We need the piston, with its rod, for a double-acting gripper cylinder. Take the middle of its underside as datum, z up.

It runs 19.1 mm in a 130 mm bore, with up to 8 bar on either side in turn. Down, it rests on a flat floor, and air enters through the wall between z 0.2 and 4.2. Up, it meets a roof ring of 84 to 100 mm diameter that lies at z 30.3 when the piston is down. The rod passes a 32.5 mm hole with a seal for 32 mm; the hole's mouth lies 0.3 mm above the ring and has a 1.5 mm chamfer at 45°.

The rod ends at z 37.2 and carries a steel wedge: spigot 17.98 mm, 4 long; an M12 screw that reaches 24.3 mm into the rod, tightened to 100 N m and pulling up to 10 kN in service; and a 3 mm pin, 12.4 from the axis at 10°, standing 2.5 proud. A 20 × 7 mm magnet must face switches outside the cylinder at 10°. If one jaw jams, the piston is pushed sideways. 300 a year.

Floor, stroke and roof ring leave 30.3 − 19.1 = 11.2 mm for the disc. At 8 bar it bends most where it meets the rod; I estimate about 130 MPa there, still to be tested. So disc and rod are one piece of 7075-T6 with an R2.5 fillet between them, turned from bar and hard anodised.

The rim is 129.4 mm and must not rub when a jaw jams. A groove for a split guide ring takes the side load, and a second groove above it holds the O-ring. Below them the underside rises 1.5 mm from a 100 mm pad to a narrower lip, so the entering air gets beneath the piston at once.

The rod's end has an 18 mm seat for the spigot and below it 22.7 mm of M12 thread, long enough to hold in aluminium. A 20° taper lets the rod enter its seal. The magnet's pocket is milled 50.5 mm out at 10°, in line with the pin's hole.

CAD program (CadQuery, mm):

```python
"""Piston. Piston and rod in one. Origin: the middle of the underside."""

from math import cos, radians, sin, tan
import cadquery as cq

PITCH = {4: 0.7, 5: 0.8, 6: 1, 8: 1.25, 10: 1.5, 12: 1.75}
CORE = {4: 3.3, 5: 4.2, 6: 5, 8: 6.8, 10: 8.5, 12: 10.2}
RUN_OUT = 2
DRILL_POINT = 118
LEAD, SEAT_LEAD, THREAD_LEAD = 0.5, 0.3, 0.2
BORE_D = 130
FLOOR_Z = 6.3
SEAL_LEAD, SEAL_LEAD_ANGLE = 1.5, 20
PIN_PRESS = 0.02
PISTON_T, PISTON_PAD_D = 11.2, 100  # the wide pad lands near the cylinder's wall
PISTON_D, PISTON_LIP_D, LAND = 129.4, 128.4, 1
COATED_PLAY = 0.1  # at the guide ring, between two anodised faces
GUIDE_RING_W = 3
GUIDE_RING_T = 1.5
ROD_D = 32
ROD_FILLET = 2.5
PISTON_SCREW = 12
PISTON_THREAD_DEPTH = 27.2
SPIGOT_D = 18
SPIGOT_L = 4
KEY_PIN_D = 3
KEY_PIN_L = 8
KEY_PIN_R = 12.4
KEY_PIN_PROUD = 2.5
MAGNET_D, MAGNET_T, MAGNET_R, MAGNET_ANGLE, MAGNET_PLAY = 20, 7, 50.5, 10, 0.25
PISTON_GROOVE = (124.8, 3.7)
WEDGE_Z = 43.5
PISTON_TOP_Z = FLOOR_Z + PISTON_T
PISTON_RING_Z = PISTON_TOP_Z - LAND - PISTON_GROOVE[1] / 2
GUIDE_RING_Z = PISTON_RING_Z - PISTON_GROOVE[1] / 2 - LAND - GUIDE_RING_W / 2
GUIDE_RING_ROOT = BORE_D - COATED_PLAY - 2 * GUIDE_RING_T
PISTON_LIP_Z = GUIDE_RING_Z - GUIDE_RING_W / 2 - LAND
SEAL_LEAD_R = SEAL_LEAD * tan(radians(SEAL_LEAD_ANGLE))


def polar(r, angle):
    """The point r along a direction."""
    a = radians(angle)
    return r * cos(a), r * sin(a)


def turned(profile):
    """The solid that a closed list of (radius, z) sweeps about z."""
    return cq.Workplane("XZ").polyline(profile).close().revolve(360, (0, 0, 0), (0, 1, 0))


def point_length(d):
    return d / 2 / tan(radians(DRILL_POINT / 2))


def hole(d, depth, lead=0, flat=False):
    """A hole down from z = 0, with a chamfer at its mouth and the drill's point or a flat floor."""
    mouth = [(d / 2 + lead, 0), (d / 2, -lead)] if lead else [(d / 2, 0)]
    return turned([(0, 0), *mouth, (d / 2, -depth), (0, -depth - (0 if flat else point_length(d)))])


def core_depth(size, depth):
    return depth + RUN_OUT * PITCH[size]


def tapped(size, depth):
    """A tapped hole down from z = 0, in a core hole that runs deeper."""
    return hole(size, depth, THREAD_LEAD, flat=True).union(hole(CORE[size], core_depth(size, depth)))


def reamed(d, depth, lead=LEAD):
    """A blind pin hole, in a pilot hole that runs deeper."""
    return hole(d, depth, lead, flat=True).union(hole(pilot(d), depth + 1))


def pilot(d):
    return round(d) - 0.2


def groove(z, width, root_d, out_d):
    """The ring that an O-ring's groove takes away."""
    return cq.Workplane("XY", origin=(0, 0, z - width / 2)).circle(out_d / 2).circle(root_d / 2).extrude(width)


rim, lip, rod, end, ring = PISTON_D / 2, PISTON_LIP_D / 2, ROD_D / 2, WEDGE_Z - FLOOR_Z, GUIDE_RING_Z - FLOOR_Z

# The underside rises toward a narrower lip, so that the air gets beneath it
piston = turned([(0, 0), (PISTON_PAD_D / 2, 0), (lip, PISTON_LIP_Z - FLOOR_Z), (lip, ring), (rim, ring), (rim, PISTON_T - SEAT_LEAD), (rim - SEAT_LEAD, PISTON_T),
                 (rod, PISTON_T), (rod, end - SEAL_LEAD), (rod - SEAL_LEAD_R, end), (0, end)])
piston = piston.edges(
    cq.selectors.BoxSelector((-ROD_D, -ROD_D, PISTON_T - 0.1), (ROD_D, ROD_D, PISTON_T + 0.1), boundingbox=True)
).fillet(ROD_FILLET)
piston = piston.cut(groove(PISTON_RING_Z - FLOOR_Z, PISTON_GROOVE[1], PISTON_GROOVE[0], BORE_D))
piston = piston.cut(groove(ring, GUIDE_RING_W, GUIDE_RING_ROOT, BORE_D))

# Seat and thread for the wedge, and the pin that turns the magnet toward the switches
piston = piston.cut(hole(SPIGOT_D, SPIGOT_L + LEAD, SEAT_LEAD, flat=True).translate((0, 0, end)))
piston = piston.cut(tapped(PISTON_SCREW, PISTON_THREAD_DEPTH).translate((0, 0, end)))
piston = piston.cut(
    reamed(KEY_PIN_D - PIN_PRESS, KEY_PIN_L - KEY_PIN_PROUD, SEAT_LEAD).translate((*polar(KEY_PIN_R, MAGNET_ANGLE), end))
)
piston = piston.cut(
    hole(MAGNET_D + MAGNET_PLAY, MAGNET_T + MAGNET_PLAY, SEAT_LEAD, flat=True).translate((*polar(MAGNET_R, MAGNET_ANGLE), PISTON_T))
)

result = piston
```
